- Purpose: to separate a transformer's laminated core from the steel channel that clamps its yoke. The core is earthed through one copper tab only, so the channel must not touch it anywhere.
- Datum: the middle of the yoke's side face.
- On one side: the yoke's outermost packet of laminations, 40 mm high and 564 mm long, with the limbs' packets joining it.
- On the other: the flat back of the channel, 730 mm long and 120 mm high.
- M12 studs at 342 mm left and right, at mid-height, draw the channel toward the core. They pass outside the yoke.
- Room: 2.5 mm at most between core and channel, because bolts through the channel's flanges, in threads at fixed places, allow no more.
- Steady squeeze; about 4 V across it at most.
- Under mineral oil up to 100 °C for the transformer's life.
- 1,200 a year.

A second contact between core and clamp would close a loop through the earth tab, and current would circulate in it. The pad only has to keep two steel faces apart under pressure, in hot oil.

Pressboard suits that: it soaks up the oil and remains an insulator. At about 4 V, 2 mm is far more than the voltage needs, and it stays inside the 2.5 mm of room.

The outline is that of the channel's back, 730 × 120 mm, although the outer packet is only 40 mm high. The limbs also run up or down behind the clamp, and a full-size pad leaves none of the channel's back bare toward them.

Two holes of 13.5 mm, 684 mm apart, pass the M12 studs with 0.75 mm all round. The studs thus also hold the pad in place, and it needs no glue. With both holes on the middle line, the pad fits either way round and on either side of the core. One die cuts outline and holes together.

The model, in CadQuery:

```python
"""Clamp pad."""

import cadquery as cq

SIDES = (-1, 1)
CLEAR = {4: 4.5, 5: 5.5, 6: 6.6, 8: 9, 10: 11, 12: 13.5, 16: 18}
CORE_STEPS = [(120, 34), (105, 66), (85, 90), (65, 106), (40, 118)]  # sheet width, stack over it
YOKE_H = CORE_STEPS[0][0]
CLAMP_L = 730
CLAMP_PAD_T = 2
CLAMP_STUD_X = 342

result = (
    cq.Workplane("XY")
    .rect(CLAMP_L, YOKE_H)
    .extrude(CLAMP_PAD_T)
    .faces(">Z")
    .workplane(origin=(0, 0, CLAMP_PAD_T))
    .pushPoints([(s * CLAMP_STUD_X, 0) for s in SIDES])
    .hole(CLEAR[12])
)
```
